Design the piston of a double-rod air cylinder with a 20 mm bore, working at up to 1.0 MPa from either side. From its mid-plane, the shoulders of two 9.97 mm rods press on it at ±3.0 mm with 3.7 kN; their contact reaches out to 9.4 mm diameter. A 6.47 mm pilot on one rod, with a 0.3 mm radius at its root, passes through and centres it.

At each end of the stroke it strikes a flat guide face, which it must meet at ±3.8 mm, with up to 3.2 kN. That face is solid from 10.6 to 18.9 mm diameter, and air enters from the bore wall right beside it, so the piston may not shut it off. Play in the guides lets the rods shift 0.045 mm sideways, and the piston must not rub the bore. It carries a double-acting seal, 20 x 14 x 2.2. Yearly need: 3,000.

The clamp decides the material. Outside the hole's chamfer each shoulder bears on 29 mm², so 3.7 kN presses with 126 MPa, and the blow at a stop can add 109 MPa. 6061-T6 carries that and keeps the moving mass low. The part is turned, with the seal groove and bore in one chucking so that they run true.

The outside is 19.8 mm, 0.1 mm a side clear of the bore and about twice the rods' shift. The bore is 6.5 mm for the pilot. The rod shoulders sit in recesses 10.2 mm across and 0.8 mm deep, which puts them 6 mm apart in a piston 7.6 mm thick.

A land 16 mm across and 0.5 mm high takes the stop on each face, at about 29 MPa. Outside it stays a ring-shaped gap where the air gets in. The seal groove, 14 mm at the root and 2.5 mm wide, leaves walls of about 2 mm. Both faces are alike, so it can't go in backwards.

The part in CadQuery (millimetres):

```python
"""Piston. Clamped between the shoulders of the rods; both faces are alike."""

import cadquery as cq

BORE = 20.0  # H8, honed
LEAD = 0.3  # chamfer at seats and mouths
PISTON_D = 19.8  # the rods carry it clear of the bore
PISTON_THICK = 7.6
LAND_D = 16.0  # meets the guide face, and leaves the air a way in
LAND_HEIGHT = 0.5
RECESS_D = 10.2
RECESS_DEPTH = 0.8
PISTON_SEAL_ROOT = 14.0
PISTON_SEAL_GROOVE = 2.5
PISTON_WEB = PISTON_THICK - 2 * RECESS_DEPTH
PILOT_SIZE = 6.5


def rim(body, r, z):
    """The round edge of that radius at that height."""
    return body.edges("%CIRCLE").filter(lambda e: abs(e.radius() - r) < 1e-4 and abs(e.Center().z - z) < 1e-4).vals()


face = PISTON_THICK / 2
land = cq.Workplane("XY").circle(LAND_D / 2).extrude(face, both=True)
seal_groove = (
    cq.Workplane("XY")
    .circle(BORE / 2)
    .circle(PISTON_SEAL_ROOT / 2)
    .extrude(PISTON_SEAL_GROOVE / 2, both=True)
)
piston = (
    cq.Workplane("XY")
    .circle(PISTON_D / 2)
    .extrude(face - LAND_HEIGHT, both=True)
    .edges("%CIRCLE")
    .chamfer(LEAD)
    .union(land)
    .cut(seal_groove)
)
for side in (">Z", "<Z"):
    piston = piston.faces(side).workplane(origin=(0, 0, 0)).cboreHole(PILOT_SIZE, RECESS_D, RECESS_DEPTH, depth=face)
for side in (1, -1):
    edges = rim(piston, PILOT_SIZE / 2, side * PISTON_WEB / 2) + rim(piston, RECESS_D / 2, side * face)
    piston = piston.newObject(edges).chamfer(LEAD)

result = piston
```
